- Closes the top or the bottom of a spray guard round power electronics on a cleaning robot.
- Stands out square from an upright steel panel, to which it is fixed for good. Datum: the panel's face and its centreline.
- The electronics reach 251 mm to each side and 70 mm forward. Their cables bend out to 111 mm forward.
- A removable cover wraps round the other three edges.
- Cables pass through two bought snap-in sealing strips, 240 × 16 mm with round ends. Their centres are 127 mm to each side and 89 mm forward. Their groove fits a 3 mm sheet.
- Load: the pull of the cables only.
- 300 a year.

The panel is steel and the joint is permanent, so I use S235 and weld the rear edge. The sealing strips snap into 3 mm, and that sets the thickness.

The plate is 508 mm wide and 113 mm deep: 3 mm beyond the electronics at the sides and 2 mm beyond the outermost cables. Both slots start 81 mm forward, 11 mm clear of the tallest terminals, so a cable can come straight in and turn back to its stud.

Two 240 mm slots use up nearly the whole width. They leave 14 mm between them, 7 mm at each end and 16 mm along the front, which is enough for a part that carries only cables. The front corners are rounded by 3 mm, so they can't foul the inside of the cover's bends. The plate is the same either way up and serves for both top and bottom.

The part in CadQuery (millimetres):

```python
"""Box plate. Roof and floor of the box that keeps spray off the power electronics; each slot takes a cable entry.

The panel's face lies at y = 179 and its centreline at x = 0; +y is forward."""

import cadquery as cq

SIDES = (-1, 1)
PANEL_Y = 174
PANEL_T = 5
PANEL_FACE = PANEL_Y + PANEL_T
BOX_HALF = 254
BOX_FRONT = 292
BOX_T = 3
ENTRY_Y = 268
ENTRY_X = 127
ENTRY_SIZE = (240, 16)


entries = (
    cq.Workplane("XY")
    .pushPoints([(s * ENTRY_X, ENTRY_Y) for s in SIDES])
    .slot2D(*ENTRY_SIZE)
    .extrude(BOX_T)
)

plate = (
    cq.Workplane("XY", origin=(0, PANEL_FACE, 0))
    .box(2 * BOX_HALF, BOX_FRONT - PANEL_FACE, BOX_T, centered=(True, False, False))
    .edges("|Z and >Y")
    .fillet(3)
    .cut(entries)
)

result = plate
```
